Drone rotors stop wherever they like, so a dock's closing cover may push a blade tip aside. This pad protects blade and cover there. It lies on an upright flat wall inside the cover, which has four bosses 11 mm deep, bored through for 3.5 x 13 mm tapping screws, at ±32 mm sideways and ±20 mm in height from the datum. The cover turns about an axis 74 mm behind the wall and 265 mm below the datum. Tips arrive between 30 mm below and 25 mm above the datum, with up to 15 N. The wall is free for 38 mm above and 50 mm below it. Temperatures run from −20 to +45 °C, and 20,000 are needed a year.

A carbon or plastic tip must meet something soft and find no edge or screw to catch on. The pad is pressed in rubber, 90 x 70 mm, with its flat back on the parting line.

At the pad's lower part the closing cover moves inward and about 18° downward. The face there slopes by the same angle, rising from 3 to 12 mm, so a drooping blade is met squarely and not scraped. Above that the face is nearly flat, up to 14 mm thick, where most tips land. It then falls away toward the top.

The screw heads sit in 8 mm wells on a 2.5 mm floor, and the screws reach 10.5 mm into the 11 mm bosses. A head about 3 mm high then stays about 2 mm below the surface at the lower pair and about 8 mm at the upper pair. Open wells would not keep blades off edges and screws: they lie where tips land, and a thin tip rounded to a 5 mm radius dips nearly 2 mm into one. On a 4 mm floor it would touch the lower heads, whose middles would lie only about 1 mm down, and on any floor it could catch in the upper wells. So once the screws are in, the wells are filled flush with soft polyurethane sealant, which lies about 2 mm thick over the lower heads. It sticks to the pad's polyurethane rubber if the wells are first wiped clean of mould release, and needs about a week to cure down to the upper heads. To change a pad, the sealant is dug out first. The side walls have 2° of draft to leave the mould.

CAD program (build123d, mm):

```python
"""Blade bumper, drawn lying on its back: Y points up the wall and Z away from it, with the origin at the datum."""

import math
from build123d import *

PASS = {3: 3.4, 4: 4.5, 5: 5.5, 2.2: 2.6, 2.9: 3.4, 3.5: 4, 4.2: 4.8}  # clearance holes
BUMPER_SCREWS = [(u, v) for u in (-32, 32) for v in (-20, 20)]
ADD, CUT, KEEP = Mode.ADD, Mode.SUBTRACT, Mode.INTERSECT


def level(z):
    return Plane.XY.offset(z)


def raise_on(plane, sketch, depth, taper, mode, places=((0, 0),)):
    """Extrudes a sketch from a plane at each place; a negative depth goes behind the plane, and a taper narrows away from it."""
    with BuildPart() as feature:
        extrude(sketch, abs(depth), dir=(0, 0, 1), taper=taper)
    solid = feature.part if depth > 0 else feature.part.mirror(Plane.XY)
    add([solid.moved(plane.location * Pos(u, v)) for u, v in places], mode=mode)


def slab(plane, w, h, depth, at=((0, 0),), r=0, taper=0, mode=ADD):
    with BuildSketch() as s:
        RectangleRounded(w, h, r) if r else Rectangle(w, h)
    raise_on(plane, s.sketch, depth, taper, mode, at)


def disc(plane, d, depth, at=((0, 0),), taper=0, mode=ADD):
    with BuildPart() as feature:
        base = (Align.CENTER, Align.CENTER, Align.MIN)
        Cone(d / 2, d / 2 - abs(depth) * math.tan(math.radians(taper)), abs(depth), align=base) if taper else Cylinder(d / 2, abs(depth), align=base)
    add([feature.part.moved(plane.location * Pos(u, v) * Rot(180 * (depth < 0), 0, 0)) for u, v in at], mode=mode)


def holes(plane, d, depth, at=((0, 0),), taper=0):
    disc(plane, d, depth, at, taper, CUT)


def outline(points, grow=0):
    """A polygon; a third number at a point rounds that corner."""
    if sum(p[0] * q[1] - q[0] * p[1] for p, q in zip(points, points[1:] + points[:1])) < 0:
        points = points[::-1]
    with BuildSketch() as s:
        Polygon(*[p[:2] for p in points], align=None)
        for u, v, r in (p for p in points if len(p) > 2):
            fillet(s.vertices().sort_by_distance((u, v, 0))[0], r)
        if grow:
            offset(amount=grow, kind=Kind.INTERSECTION)
    return s.sketch


def prism(plane, points, depth, grow=0, taper=0, mode=ADD):
    raise_on(plane, outline(points, grow), depth, taper, mode)


def through(plane, points, length=700, grow=0, mode=ADD):
    prism(plane.offset(-length / 2), points, length, grow, mode=mode)


with BuildPart() as p:
    slab(Plane.XY, 90, 70, 16, r=4, taper=2)
    through(Plane.YZ, [(-36, 0), (-36, 3), (-8, 12, 20), (26, 14, 6), (36, 6), (36, 0)], mode=KEEP)
    holes(level(16), 8, -13.5, BUMPER_SCREWS, 1)  # wells, filled flush with soft polyurethane sealant over the screw heads
    holes(Plane.XY, PASS[3.5], 5, BUMPER_SCREWS)

result = p.part
```
